- Holds the eccentric drum that tensions a rubber track. Two of these grip each drum; released, they let it turn.
- Drum: aluminium, 79.9 mm outside. Its axis lies across the beam, 45 mm above the beam's flat top.
- The beam's top is 80 mm wide, of 3 mm steel. The pair stands 24 mm each side of its middle, and wheels turn from 72 mm out.
- Load on the pair: the belt pulls forward with up to 17.5 kN, and tries to turn the drum with 350 N m.
- The two bores must line up after the frame has been welded.
- Adjusted in the field with hand tools; mud and water.
- 100 a year.

The drum must turn freely, then hold 350 N m. A slit ring does both with one M10 bolt. At 20 kN of bolt load and a friction of 0.15, squeezing alone gives 2 x 0.15 x 20 kN x 0.04 m = 240 N m. The pair therefore holds at least 480 N m.

Each ring is laser-cut from 20 mm S355. Its outside is 104 mm, which leaves 12 mm round the 80 mm bore, but only 5 mm under it, where the foot is cut flat and the beam backs it. The 4 mm slit points up between two ears, with the bolt 58 mm above the axis. The wheels hide it from the side, so it is turned from ahead with a long socket; that reach is to be tried out. With a plain hole through both ears, one end of the bolt would lie behind, inside the belt, where no spanner can hold it, and the bolt would turn with its lock nut. So the rear ear has an M10 thread right through its 20 mm, and an M10 x 45 bolt goes in from ahead, without a nut. A nylon patch on its thread keeps it from working loose; the bolt is renewed once it turns in easily. The bolt's hole is drilled across the slit, opened to 11 mm in the front ear and tapped in the rear one.

The foot is 64 mm long, flat, and welded to the beam. Welding would pull two finished bores out of line, so the blank keeps stock inside and each pair is bored together afterwards.

The part in build123d (millimetres):

```python
"""Tensioner clamp."""

from collections import namedtuple
from functools import cache
from build123d import *

DRUM_D = 80
CLAMP_D = 104
CLAMP_FOOT = 45
CLAMP_T = 20
CLAMP_EAR = 22
CLAMP_BOLT = 58
CLAMP_SLIT = 4
Y = Vector(0, 1, 0)
Z = Vector(0, 0, 1)
UP = (Align.CENTER, Align.CENTER, Align.MIN)
PITCH = {3: 0.5, 4: 0.7, 5: 0.8, 6: 1, 8: 1.25, 10: 1.5, 12: 1.75, 16: 2, 20: 2.5}
Bore = namedtuple("Bore", "at along d depth kind pitch past", defaults=("drill", None, 3))


def at(origin, z=Z, x=None):
    return Location(Plane(origin, x_dir=x, z_dir=z))


def outline(points, plane=Plane.XY):
    """A sketch through the points; a third number rounds that corner."""
    with BuildSketch(plane) as sketch:
        add(Face(Wire.make_polygon([p[:2] for p in points])))
        for p in points:
            if len(p) > 2:
                fillet(sketch.vertices().sort_by_distance(p[:2])[0], p[2])
    return sketch.sketch


def section(points):
    """The half section (radius, height) of a round piece."""
    return outline(points, Plane.XZ)


def rod(d, z0, z1, spots=((0, 0),), mode=Mode.ADD):
    with Locations(*[(*p, z0) for p in spots]):
        Cylinder(d / 2, z1 - z0, align=UP, mode=mode)


def bore(d, z0, z1, spots=((0, 0),)):
    rod(d, z0, z1, spots, Mode.SUBTRACT)


def block(xs, ys, zs, mode=Mode.ADD):
    with Locations([tuple(sum(span) / 2 for span in (xs, ys, zs))]):
        Box(*(abs(b - a) for a, b in (xs, ys, zs)), mode=mode)


def pilot_of(hole):
    """Diameter and depth of a hole's drill."""
    pitch = hole.pitch or PITCH.get(hole.d)
    return (round(hole.d - pitch, 1), hole.depth + hole.past * pitch * (hole.kind == "tap")) if hole.kind in ("tap", "nut") else (hole.d, hole.depth)


def drill(holes):
    for hole in holes:
        with Locations(at(hole.at, hole.along)):
            if hole.kind == "dog":
                add(turned((0, 0), (hole.d / 2, 0), (hole.d / 2, hole.depth), (0, hole.depth + 0.3 * hole.d)), mode=Mode.SUBTRACT)
                continue
            for d, depth in {(hole.d, hole.depth), pilot_of(hole)}:
                Cylinder(d / 2, depth, align=UP, mode=Mode.SUBTRACT)


@cache
def turned(*profile):
    with BuildPart() as piece:
        revolve(section(profile), Axis.Z)
    return piece.part


CLAMP_HOLE = [Bore((CLAMP_BOLT, -CLAMP_EAR, 0), Y, 11, CLAMP_EAR)]  # front ear: the bolt goes in from ahead
CLAMP_TAP = [Bore((CLAMP_BOLT, CLAMP_EAR, 0), -Y, 10, CLAMP_EAR - CLAMP_SLIT / 2, "nut")]  # rear ear, where no spanner reaches a nut or a head


@cache
def make_tensioner_clamp(stock=0):
    """A slit ring that stands on the beam. The origin is on the drum's axis, 45 above the beam's top; x is up, y to the rear, z across the beam."""
    with BuildPart() as clamp:
        with BuildSketch():
            Circle(CLAMP_D / 2)
            add(outline([(-CLAMP_FOOT, -32), (-25, -32), (-25, 32), (-CLAMP_FOOT, 32)]))
            add(outline([(0, -CLAMP_EAR), (CLAMP_BOLT + 12, -CLAMP_EAR, 3), (CLAMP_BOLT + 12, CLAMP_EAR, 3), (0, CLAMP_EAR)]))
            split(bisect_by=Plane.YZ.offset(-CLAMP_FOOT))
        extrude(amount=CLAMP_T / 2, both=True)
        bore(DRUM_D - 2 * stock, -CLAMP_T, CLAMP_T)
        block((0, CLAMP_D), (-CLAMP_SLIT / 2, CLAMP_SLIT / 2), (-CLAMP_T, CLAMP_T), Mode.SUBTRACT)
        drill(CLAMP_HOLE + CLAMP_TAP)
    return clamp.part


result = make_tensioner_clamp()
```
